- Middle housing piece of a micro servo: gears above, motor and electronics below. 200,000 a year, humid air.
- Datum: centre of its upper face; y along, z up, mm.
- Covers, with 0.9 walls, meet it at z 0 (11.9 x 23.1) and z -10.5 (12.1 x 23.3). Upper one: 0.8 pegs at (±4.95, -9.1), (-4.95, 9.1). Screws, 1.1, pass at (±4.85, ±10.45).
- From below: motor at (0, 6.9), 10 across, 8 over y-facing flats, front at z -1.2, bush 3.7. Potentiometer at (0, -5.6), 9.6 x 3.2, top at z -1.2; its ear, 0.8 x 2.3 at (-4.6, -4.7), reaches up to z -0.1. Board, 0.8 thick, top at z -11.3, edge notches R0.5 at (±5, -7.8), (±5, 2.4).
- Turning spindle 1.47 at (0, -5.6): 34 N sideways. The free gear runs on it and rests at z 1.05 on a 2.74 collar, with a 2.2 cone reaching 0.25 below: 50 N down.
- Fixed pin 1.22 at (0, 0.7), down to z -2.7: 20 N.
- Gear, bore 1.35, turns at (-2.91, 5.78) up to z 2.15.
- Close the lower cover's 3.7 lead slot (-y end) down to z -14.2, and pinch the lead's three 1.1 cores there against that cover's lip, which stands further in, at y -10 to -9.2, top at z -14.5.

One moulding has to place four gear axes and hold a motor, a potentiometer and a board. I choose PA6, which fills 0.9 mm walls, with 0.5 degrees of draft and a 1.2 mm deck. Some spots are thinner: 0.6 mm behind the motor, 0.5 mm outside the screws, and at the lower seam a neck of only 0.2 mm between the motor's pocket and each of the two +y screw holes. A neck that fails to fill leaves a slit but does no harm, since the screw only passes there.

The deck carries the bearings. The spindle's bore is 1.52 mm and runs up through a boss that also takes the 50 N push. A second boss, under the deck, gives the pin its 2.7 mm of depth. The gear with the 1.35 mm bore turns on a moulded 1.28 mm post with a 0.2 mm root fillet, which saves a second pin.

Everything below pushes in without screws. The motor is glued between the end wall and a partition. The potentiometer is squeezed by 0.1 mm between ribs and caught by two snap hooks. Windows in the deck let the mould reach the hooks' ledges without side cores. The board presses between four 0.6 mm studs on the ends of the side ribs.

A tongue 3.6 mm wide closes the lead slot. Its inner edge passes the lip's at just under 1 mm, aslant, so the 1.1 mm cores are squeezed by a tenth and kinked.

CAD program (build123d, mm):

```python
"""Middle case."""

import math
from typing import NamedTuple
from build123d import *

WIDTH, LENGTH = 12.0, 23.2  # half-way up the middle case
BOTTOM_H, MIDDLE_H = 5.5, 10.5
DECK_Z = BOTTOM_H + MIDDLE_H  # the levels of top cover, middle case and gears count from this deck
WALL = 0.9
DECK_T = 1.2
DRAFT = 0.5
CORNER_R = 0.4
INSIDE_R, BREAK = 0.25, 0.1
LEAD_IN, SHORT_LEAD_IN = 0.3, 0.2  # the short one where a wall or a bearing has no more to spare


def lean(height):
    """How far a drafted wall moves in over its height."""
    return height * math.tan(math.radians(DRAFT))


LOW_SEAM = (WIDTH + lean(MIDDLE_H), LENGTH + lean(MIDDLE_H))
HIGH_SEAM = (WIDTH - lean(MIDDLE_H), LENGTH - lean(MIDDLE_H))
SCREW_X, SCREW_Y = 4.85, 10.45
SCREWS = [(sx * SCREW_X, sy * SCREW_Y) for sy in (-1, 1) for sx in (-1, 1)]
SCREW_CLEAR_D = 1.2
COLUMN_REACH, COLUMN_SINK = 1.2, 0.65  # from a screw to its column's inner faces, and to its outer ones
PEG_X = 4.95
PEG_Y = 9.1
PEG_HOLE_D = 0.9
PEGS = [(-PEG_X, -PEG_Y), (PEG_X, -PEG_Y), (-PEG_X, PEG_Y)]
LUG_L, LUG_W, LUG_H = 1.7, 0.6, 0.6
LUG_Y = 3.9
SLOT_W = 3.7
TONGUE_END = 1.8
TONGUE_PLAY = 0.05
WINDOW_X, WINDOW_Y, WINDOW_W, WINDOW_L = -4.6, -4.7, 0.9, 2.4
DECK_SLOT_W, DECK_SLOT_L, DECK_SLOT_Y = 1.0, 2.7, 7.5  # beside the motor's bush, clear of the first gear's post
RIB_W, RIB_REACH, RIB_PLAY = 0.8, 1.0, 0.05
POT_SEAT_H, POT_PRESS, PIN_BOSS_D, PIN_BOSS_H = 3.0, 0.1, 2.6, 2.2
HOOK_W, HOOK_T, HOOK_BARB, HOOK_NOSE, HOOK_ANGLE = 1.2, 0.5, 0.3, 0.8, 45  # the potentiometer's two snap hooks
HOOK_WINDOW = 1.0  # in the deck over each barb
PARTITION_H = 7.3


class Gear(NamedTuple):
    module: float
    teeth: int
    shift: float
    pressure_angle: float = 25  # teeth this stout keep the brass output wheel at about 0.6 of its yield in bending
    thinning: float = 0.012  # its share of the mesh's backlash, to which the bearings add their play
    addendum: float = 1.0
    dedendum: float = 1.25

    @property
    def pitch_d(self):
        return self.module * self.teeth

    @property
    def tip_d(self):
        return self.pitch_d + 2 * self.module * (self.addendum + self.shift)

    @property
    def root_d(self):
        return self.pitch_d - 2 * self.module * (self.dedendum - self.shift)


SHIFT = 0.15
MOULDED_SHIFT = 0.2
LONG_ADDENDUM = 1.1  # it keeps the teeth in contact when the nylon case has swollen with damp
FINE_TEETH = {"pressure_angle": 20, "thinning": 0.025}
MOTOR_PINION = Gear(0.2, 9, MOULDED_SHIFT, addendum=0.975, dedendum=1.35, **FINE_TEETH)
FIRST_WHEEL = Gear(0.2, 22, -MOULDED_SHIFT, addendum=LONG_ADDENDUM, **FINE_TEETH)
FIRST_PINION = Gear(0.3, 9, MOULDED_SHIFT, thinning=0.03, addendum=0.9)
LOWER_WHEEL = Gear(0.3, 30, -MOULDED_SHIFT, addendum=LONG_ADDENDUM)
FREE_WHEEL = Gear(0.3, 32, -SHIFT, addendum=LONG_ADDENDUM)
FREE_PINION = Gear(0.3, 12, SHIFT)
UPPER_PINION, OUTPUT_WHEEL = Gear(0.3, 10, SHIFT), Gear(0.3, 32, -SHIFT)
MOTOR_APART, MIDDLE_APART = 0.02, 0.01  # the first gear's centres are this much wide, since the load pushes it either way on its post


def centres(pinion, wheel):
    return (pinion.pitch_d + wheel.pitch_d) / 2


OUTPUT_Y, MOTOR_Y = -5.6, 6.9
MIDDLE_Y = OUTPUT_Y + centres(UPPER_PINION, OUTPUT_WHEEL)
TO_MIDDLE, TO_MOTOR, SPAN = centres(FIRST_PINION, LOWER_WHEEL) + MIDDLE_APART, centres(MOTOR_PINION, FIRST_WHEEL) + MOTOR_APART, MOTOR_Y - MIDDLE_Y
FIRST_SWING = math.acos((TO_MIDDLE**2 + SPAN**2 - TO_MOTOR**2) / (2 * TO_MIDDLE * SPAN))
OUTPUT_AT, MIDDLE_AT, MOTOR_AT = (0, OUTPUT_Y), (0, MIDDLE_Y), (0, MOTOR_Y)
FIRST_AT = (-TO_MIDDLE * math.sin(FIRST_SWING), MIDDLE_Y + TO_MIDDLE * math.cos(FIRST_SWING))
END_PLAY = 0.05
LOOSE_PLAY = 0.1
RUN_PLAY = 0.03
DECK_PLAY = 0.05
POST_PLAY = 0.07
COLLAR_H = 0.1
PIN_BORE = 1.25
PIN_L = 12
PIN_TOP = 9.3
PIN_D = PIN_BORE - RUN_PLAY
SPINDLE_BORE = 1.5
SPINDLE_D = SPINDLE_BORE - RUN_PLAY
DECK_BORE = SPINDLE_D + DECK_PLAY
PILOT_D, PILOT_H = 2.2, 0.25  # the cone that centres the free gear on the deck until the spindle comes


class Cluster(NamedTuple):
    """A brass wheel, pressed onto the turned-down teeth of its pinion."""

    wheel: Gear
    pinion: Gear
    face: float  # the wheel's thickness
    length: float  # the pinion's, over its collars
    seat_d: float  # the wheel's bore
    bore: float
    pilot: float = 0.0  # the height of a cone under the lower collar

    @property
    def collar_d(self):
        return self.pinion.root_d - 2 * COLLAR_H


FREE = Cluster(FREE_WHEEL, FREE_PINION, face=1.0, length=3.5, seat_d=3.6, bore=SPINDLE_BORE, pilot=PILOT_H)
FREE_LEVEL = 1.1
FIRST_PINION_H = 1.1
FIRST_BORE = 1.35
FIRST_WHEEL_H = 1.0
FIRST_TOP = END_PLAY + FIRST_PINION_H + FIRST_WHEEL_H
MOTOR_D = 10
MOTOR_FLATS = 8
MOTOR_PLAY = 0.05
POCKET_PLAY, POCKET_FLAT_W = MOTOR_PLAY + lean(MIDDLE_H - DECK_T), 5.8  # at the pocket's mouth
MOTOR_BUSH_D = 3.7
POT_D = 9.6
POT_H = 3.2
BOARD_W = 10
BOARD_T = 0.8
BOARD_Z = 3.9
BOARD_RIBS_Y = (-7.8, 2.4)
NOTCH_R, STUD_D, STUD_PRESS = 0.5, 0.6, 0.1  # the board is pressed between four studs, one in each of its notches
STUD_X = BOARD_W / 2 - NOTCH_R + (STUD_D - STUD_PRESS) / 2
BASE = (Align.CENTER, Align.CENTER, Align.MIN)
HEAD = (Align.CENTER, Align.CENTER, Align.MAX)


def level(z):
    return Plane.XY.offset(z)


def drafted(outline, height, radius=0.0):
    """An extrusion, upward or downward, that narrows by the mould's draft; the radius rounds its far end."""
    solids = []
    for face in outline.faces():
        with BuildPart(mode=Mode.PRIVATE) as prism:
            extrude(face, abs(height), dir=(0, 0, height))
            walls = prism.faces().sort_by(Axis.Z)[1:-1]
            draft(walls, Plane(face.center(), z_dir=(0, 0, height)), DRAFT)
            if radius:
                fillet(prism.edges().group_by(Axis.Z)[-1 if height > 0 else 0], radius)
        solids.append(prism.part)
    return solids


def case_outline(size, inset=0.0, plane=Plane.XY):
    with BuildSketch(plane, mode=Mode.PRIVATE) as outline:
        RectangleRounded(size[0] - 2 * inset, size[1] - 2 * inset, CORNER_R)
    return outline.sketch


def discs(diameter, places, plane=Plane.XY):
    with BuildSketch(plane, mode=Mode.PRIVATE) as circles:
        with Locations(*places):
            Circle(diameter / 2)
    return circles.sketch


def strip(width, length, y, plane):
    with BuildSketch(plane, mode=Mode.PRIVATE) as rectangle:
        with Locations((0, y)):
            Rectangle(width, length)
    return rectangle.sketch


def columns(plane, reach=COLUMN_REACH):
    """The four screw columns, each sunk into the two walls of its corner."""
    side = reach + COLUMN_SINK
    with BuildSketch(plane, mode=Mode.PRIVATE) as squares:
        with GridLocations(2 * (SCREW_X - reach) + side, 2 * (SCREW_Y - reach) + side, 2, 2):
            RectangleRounded(side, side, CORNER_R)
    return squares.sketch


def section(corners):
    """Half a section through the z axis, as (radius, z) corners."""
    with BuildSketch(Plane.XZ, mode=Mode.PRIVATE) as half:
        Polygon(*corners, align=None)
    return half.sketch


def flatted(diameter, flats, plane):
    """A circle with two flats that face along y."""
    with BuildSketch(plane, mode=Mode.PRIVATE) as outline:
        Circle(diameter / 2)
        Rectangle(2 * diameter, flats, mode=Mode.INTERSECT)
    return outline.sketch


def side_ribs(plane, places):
    """Ribs on both long walls, each sunk half-way into its wall."""
    inner = WIDTH / 2 - WALL
    with BuildSketch(plane, mode=Mode.PRIVATE) as ribs:
        with Locations(*((side * (inner + (WALL / 2 - RIB_REACH) / 2), y) for side in (-1, 1) for y in places)):
            Rectangle(RIB_REACH + WALL / 2, RIB_W)
    return ribs.sketch


def motor_pocket(z):
    """The motor's pocket where it is widest, at the lower seam."""
    return flatted(MOTOR_D + 2 * POCKET_PLAY, MOTOR_FLATS + 2 * POCKET_PLAY, Plane((*MOTOR_AT, z)))


def pocket_lead_in(z, way):
    """A chamfer on the wall that lies on each of the can's flats, from the mouth at z into the pocket."""
    span, flare = MOTOR_FLATS + 2 * POCKET_PLAY, 2 * SHORT_LEAD_IN
    with BuildPart(mode=Mode.PRIVATE) as wedge:
        loft([strip(POCKET_FLAT_W, span + flare, MOTOR_Y, level(z)), strip(POCKET_FLAT_W, span - flare, MOTOR_Y, level(z + way * flare))])
    return wedge.part


HOOKS = [Location((*OUTPUT_AT, -DECK_T), (0, 0, 90 + side * HOOK_ANGLE)) for side in (-1, 1)]
HOOK_FACE, HOOK_LEDGE = POT_D / 2 + END_PLAY, -POT_H - LOOSE_PLAY


def pot_hook():
    """An arm that hangs from the deck beside the potentiometer, with a barb under its rim."""
    barb, tip, back = POT_D / 2 - HOOK_BARB, HOOK_LEDGE - HOOK_NOSE, HOOK_FACE + HOOK_T
    with BuildPart(mode=Mode.PRIVATE) as hook:
        corners = [(HOOK_FACE, 0), (HOOK_FACE, HOOK_LEDGE), (barb, HOOK_LEDGE), (barb, HOOK_LEDGE - SHORT_LEAD_IN), (HOOK_FACE, tip), (back, tip), (back + lean(-tip), 0)]
        extrude(section(corners[::-1]), HOOK_W / 2, both=True)
    return hook.part


def hook_window():
    """The way by which the mould reaches through the deck to a barb's ledge."""
    with BuildPart(mode=Mode.PRIVATE) as window:
        with Locations((HOOK_FACE, 0, HOOK_LEDGE)):
            Box(HOOK_WINDOW, HOOK_W, DECK_T - HOOK_LEDGE, align=(Align.MAX, Align.CENTER, Align.MIN))
    return window.part


depth, board_top = MIDDLE_H - DECK_T, BOARD_Z + BOARD_T - DECK_Z
partition_y = MOTOR_Y - MOTOR_FLATS / 2 - MOTOR_PLAY - WALL / 2 - lean(depth)
with BuildPart() as case:
    add(drafted(case_outline(LOW_SEAM, plane=level(-MIDDLE_H)), MIDDLE_H))
    add(drafted(case_outline(LOW_SEAM, WALL, level(-MIDDLE_H)), depth, INSIDE_R), mode=Mode.SUBTRACT)
    add(drafted(columns(level(-DECK_T)), -depth))

    # motor pocket: a partition lies on one flat of the can, the end wall on the other
    add(drafted(strip(WIDTH - WALL, WALL + 2 * lean(depth), partition_y, level(-DECK_T)), -PARTITION_H))
    add(drafted(motor_pocket(-MIDDLE_H), depth), mode=Mode.SUBTRACT)
    add(pocket_lead_in(-MIDDLE_H, 1), mode=Mode.SUBTRACT)
    chamfer([e for e in case.edges().filter_by(Axis.X) if abs(e.center().Z + DECK_T + PARTITION_H) < BREAK and e.center().Y > partition_y], LEAD_IN)

    # the potentiometer is pressed between four crush ribs; the one on the partition carries the boss of the middle pin
    with Locations((*MIDDLE_AT, -DECK_T)):
        Cylinder(PIN_BOSS_D / 2, PIN_BOSS_H, align=HEAD)
    end_wall = (WALL - LENGTH) / 2
    add(drafted(strip(RIB_W, partition_y - end_wall, (partition_y + end_wall) / 2, level(-DECK_T)), -POT_SEAT_H))

    # ribs reach past the seam, where they locate the bottom cover; the board lies on their ends, between their studs
    add(drafted(side_ribs(level(-DECK_T), BOARD_RIBS_Y), board_top + DECK_T))
    with Locations(*((side * STUD_X, y, board_top) for side in (-1, 1) for y in BOARD_RIBS_Y)):
        Cylinder(STUD_D / 2, BOARD_T + LEAD_IN, align=HEAD)
    chamfer(case.edges().group_by(Axis.Z)[0], SHORT_LEAD_IN)
    with BuildSketch(level(-MIDDLE_H)):
        Rectangle(*LOW_SEAM)
        Rectangle(LOW_SEAM[0] - 2 * (WALL + RIB_PLAY), LENGTH, mode=Mode.SUBTRACT)
    extrude(amount=-BOTTOM_H, mode=Mode.SUBTRACT)
    with Locations((*OUTPUT_AT, -DECK_T)):
        Cylinder((POT_D - POT_PRESS) / 2, POT_SEAT_H, align=HEAD, mode=Mode.SUBTRACT)
    with Locations((*OUTPUT_AT, -DECK_T - POT_SEAT_H)):
        Cone(POT_D / 2 + LOOSE_PLAY, (POT_D - POT_PRESS) / 2, LEAD_IN, align=BASE, mode=Mode.SUBTRACT)
        Cylinder(POT_D / 2 + LOOSE_PLAY, MIDDLE_H, align=HEAD, mode=Mode.SUBTRACT)
    with Locations(*HOOKS):
        add(pot_hook())
        add(hook_window(), mode=Mode.SUBTRACT)

    # the tongue that closes the cable slot and pinches the lead against the bottom cover's lip
    add(drafted(strip(SLOT_W - 2 * TONGUE_PLAY, WALL, (WALL - LOW_SEAM[1]) / 2, level(-MIDDLE_H)), TONGUE_END - BOTTOM_H))
    chamfer(case.edges().group_by(Axis.Z)[0].filter_by(Axis.X), SHORT_LEAD_IN)

    # on the deck: the first gear's post, the free gear's boss, and two lugs inside the cover's walls
    with Locations(FIRST_AT):
        Cylinder((FIRST_BORE - POST_PLAY) / 2, FIRST_TOP, align=BASE)
    fillet([e for e in case.edges(Select.LAST) if e.is_closed], SHORT_LEAD_IN)
    with Locations(OUTPUT_AT):
        Cylinder(FREE.collar_d / 2, FREE_LEVEL - END_PLAY, align=BASE)
    with BuildSketch():
        with Locations((0, LUG_Y)), GridLocations(HIGH_SEAM[0] - 2 * (WALL + RIB_PLAY) - LUG_W, 0, 2, 1):
            SlotOverall(LUG_L, LUG_W, rotation=90)
    extrude(amount=LUG_H)
    chamfer(case.edges().filter_by_position(Axis.Z, LUG_H, LUG_H), SHORT_LEAD_IN)

    # openings of the deck; the motor's bush fits its hole without play
    with BuildSketch():
        with Locations(MOTOR_AT):
            Circle(MOTOR_BUSH_D / 2)
        with Locations((-DECK_SLOT_L / 2, DECK_SLOT_Y)):
            SlotOverall(DECK_SLOT_L, DECK_SLOT_W)
    extrude(amount=-DECK_T, mode=Mode.SUBTRACT)
    with Locations((*MOTOR_AT, -DECK_T)):
        Cone(MOTOR_BUSH_D / 2 + BREAK, MOTOR_BUSH_D / 2, BREAK, align=BASE, mode=Mode.SUBTRACT)
    with Locations(*PEGS):
        CounterSinkHole(PEG_HOLE_D / 2, PEG_HOLE_D / 2 + BREAK, DECK_T, 90)
    add(drafted(strip(WINDOW_W, WINDOW_L, 0, Plane((WINDOW_X, WINDOW_Y, -DECK_T - INSIDE_R))), DECK_T + INSIDE_R), mode=Mode.SUBTRACT)
    with Locations((*OUTPUT_AT, FREE_LEVEL - END_PLAY)):
        CounterSinkHole(DECK_BORE / 2, PILOT_D / 2 + END_PLAY, FREE_LEVEL + DECK_T, 90)
    with Locations(MIDDLE_AT):
        CounterSinkHole(PIN_D / 2, PIN_D / 2 + SHORT_LEAD_IN, PIN_L - PIN_TOP, 90)
    with Locations(*SCREWS):
        Cylinder(SCREW_CLEAR_D / 2, DECK_T, align=HEAD, mode=Mode.SUBTRACT)
    add(drafted(discs(SCREW_CLEAR_D + 2 * lean(depth), SCREWS, level(-MIDDLE_H)), depth), mode=Mode.SUBTRACT)

result = case.part
```
